An electrical cabinet hangs under a conveyor. Near its front it also needs a support on the floor, so that opening the heavy door does not pull on the hangers.

- Floor to cabinet underside: 70.3 mm
- Cabinet floor: 1.5 mm sheet with two 6.6 mm holes, 32 mm apart across the cabinet; screws are driven from inside, and the cabinet must stay IP66
- Worst load: the whole cabinet, 41 kg, about 400 N, acting on the line of the holes
- The floor is wet and gets swept and rinsed
- Ten a year

This is a short strut with a face at each end, so a folded C gives all of it from one piece: a 60 mm wide web, 70.3 mm high, with a flange at the top and one at the bottom, each 44 mm deep. The C is open at the back and sides, so rinse water runs out.

The holes lie 26 mm from the web's outer face, so the 400 N bends the web with about 9.8 N m. In 3.04 mm stainless that is 106 MPa, half of the yield strength of 304. Thinner sheet of 2.28 mm would come close to yielding.

Two M6 clinch nuts in the top flange take the screws from inside the cabinet, where nobody could hold a nut below. The flange lies metal to metal under the cabinet floor, so rinse water can creep in between and up past the screws. A bonded M6 sealing washer, 2 mm thick, therefore lies under each screw's head, rubber down, and closes the hole from inside without adding to the height. The screws are M6 x 10: through washer and cabinet floor they reach 6.5 mm into the 7.1 mm of flange and nut. The height is fixed, so a low floor needs a shim.

The part in build123d (millimetres):

```python
"""Cabinet foot."""

from dataclasses import dataclass
from math import dist
from build123d import *

PLATE_T = 3.04
LAGGING = 3


@dataclass(frozen=True)
class Conveyor:
    name: str
    front: float
    width: float
    bottom: float
    top: float
    bed: float  # height of the slider bed
    belt: float  # its width
    drum_d: float
    drum_z: float
    rungs: tuple

    middle = property(lambda s: s.front + s.width / 2)
    inside = property(lambda s: s.width - 2 * PLATE_T)
    face = property(lambda s: s.belt + 4)  # length of drums and rollers
    tube_d = property(lambda s: s.drum_d - 2 * LAGGING)
    leg_top = property(lambda s: s.bottom - 10)

    def side(self, rear, x, z, out=0):
        """A place on the outside of the front or rear plate, its z pointing away."""
        return Pos(x, self.front + (self.width + out if rear else -out), z) * (BACK if rear else FRONT)

    def across(self, x, z):
        """A place on the middle plane, its z pointing to the rear."""
        return Pos(x, self.middle, z) * BACK

    def within(self, rear, x, z):
        """A place on the inside of the front or rear plate, its x pointing inward and its z to the right."""
        return Plane(self.side(rear, x, z, -PLATE_T).position, x_dir=(0, -1 if rear else 1, 0), z_dir=(1, 0, 0)).location


NARROW = Conveyor("Bucket", 0, 322, 685, 853, 848, 290, 104, 796, (248, 528))
DOOR_DEPTH = 18
DOOR_GAP = 2
BOX_RIM = 3


@dataclass(frozen=True)
class Enclosure:
    """A standard steel enclosure: x = 0 and z = 0 in the middle, the back on y = 0."""
    name: str
    w: float
    h: float
    depth: float
    locks: tuple
    hinges: tuple
    cam: float
    swing: float
    gutter: float  # from the wall to the rim that stands inside the door
    grams: tuple  # box, door

    mouth = property(lambda s: DOOR_DEPTH + DOOR_GAP - s.depth)
    lock_x = property(lambda s: 42 - s.w / 2 if s.w > 500 else 24 - s.w / 2)
    catch = property(lambda s: s.gutter + BOX_RIM - s.w / 2 - s.lock_x + s.cam)  # how far a cam reaches behind the rim
    what = property(lambda s: f"steel enclosure {s.w} x {s.h} x {s.depth}, IP66, with its cut-outs")


CABINET = Enclosure("Cabinet", 800, 600, 300, (200, -200), (220, -220), 31, 79, 16, (16500, 6200))
HANGER_T = 12.7
DOOR_ROOM = 2
CABINET_AT = (1135, NARROW.width, NARROW.bottom - HANGER_T - DOOR_ROOM - CABINET.h / 2)
DOWN = (Align.CENTER, Align.CENTER, Align.MAX)
CUT = Mode.SUBTRACT
FRONT = Rot(90, 0, 0)
BACK = Rot(-90, 0, 0)


def outline(points, on=Plane.XY):
    """A closed sketch through the points. (x, y, r) rounds that corner; a list of points is a smooth run."""
    with BuildSketch() as sketch:
        with BuildLine():
            runs = [p if isinstance(p, list) else [p[:2]] for p in points]
            for run, after in zip(runs, runs[1:] + runs[:1]):
                if len(run) > 1:
                    Spline(*run)
                if dist(run[-1], after[0]) > 1e-6:
                    Line(run[-1], after[0])
        make_face()
        for x, y, r in (p for p in points if isinstance(p, tuple) and len(p) == 3):
            fillet(sketch.vertices().sort_by_distance((x, y, 0))[0], r)
    face = sketch.face()
    return on * (face if face.normal_at().Z > 0 else -face)


def plate(points, t, on=Plane.XY, mode=Mode.ADD):
    extrude(outline(points, on), t, dir=on.z_dir, mode=mode)


def holes(places, d, depth):
    """Plain holes, down each place's z."""
    with Locations(*places):
        Cylinder(d / 2, depth, align=DOWN, mode=CUT)


def clinch_holes(nuts, t):
    for m, places in nuts.items():
        if places:
            holes(places, CLINCH[m][0], t)


def flange(on, a, b, angle, shape, t, r=None):
    """Bends sheet (from z = 0 to t on its plane) at the edge a-b; the flange lies left of a-b and a positive angle folds it toward +z.
    shape: its flat length, or its further corners (x along the edge from a, y outward). Gives the flange's plane."""
    r, start, end = r or t, on.from_local_coords(a), on.from_local_coords(b)
    edge, width = Plane(start, x_dir=end - start, z_dir=on.z_dir), dist(a, b)
    hinge = Axis(edge.from_local_coords((0, 0, t + r if angle > 0 else -r)), edge.x_dir * (1 if angle > 0 else -1))
    root = Face(Wire.make_polygon([start, end, end + on.z_dir * t, start + on.z_dir * t]))
    add(Solid.revolve(root, abs(angle), hinge))
    flat = Plane(Pos(hinge.position) * Location((0, 0, 0), hinge.direction, abs(angle)) * Pos(-hinge.position) * edge.location)
    plate([(0, 0), (width, 0), *(shape if isinstance(shape, list) else [(width, shape), (0, shape)])], t, flat)
    return flat


CLINCH = {5: (6.4, 8.6, 2), 6: (8.8, 11, 4.1), 10: (14, 17.4, 7.5)}

t, top = PLATE_T, CABINET_AT[2] - CABINET.h / 2
on = Plane.XZ.offset(-t)
with BuildPart() as foot:
    plate([(-30, 2 * t), (30, 2 * t), (30, top - 2 * t), (-30, top - 2 * t)], t, on)
    flange(on, (-30, top - 2 * t), (30, top - 2 * t), -90, 38, t)
    flange(on, (30, 2 * t), (-30, 2 * t), -90, 38, t)
    clinch_holes({6: [Pos(x, 26, top) for x in (-16, 16)]}, t)  # for M6 x 10 screws, each with a bonded sealing washer under its head

result = foot.part
```
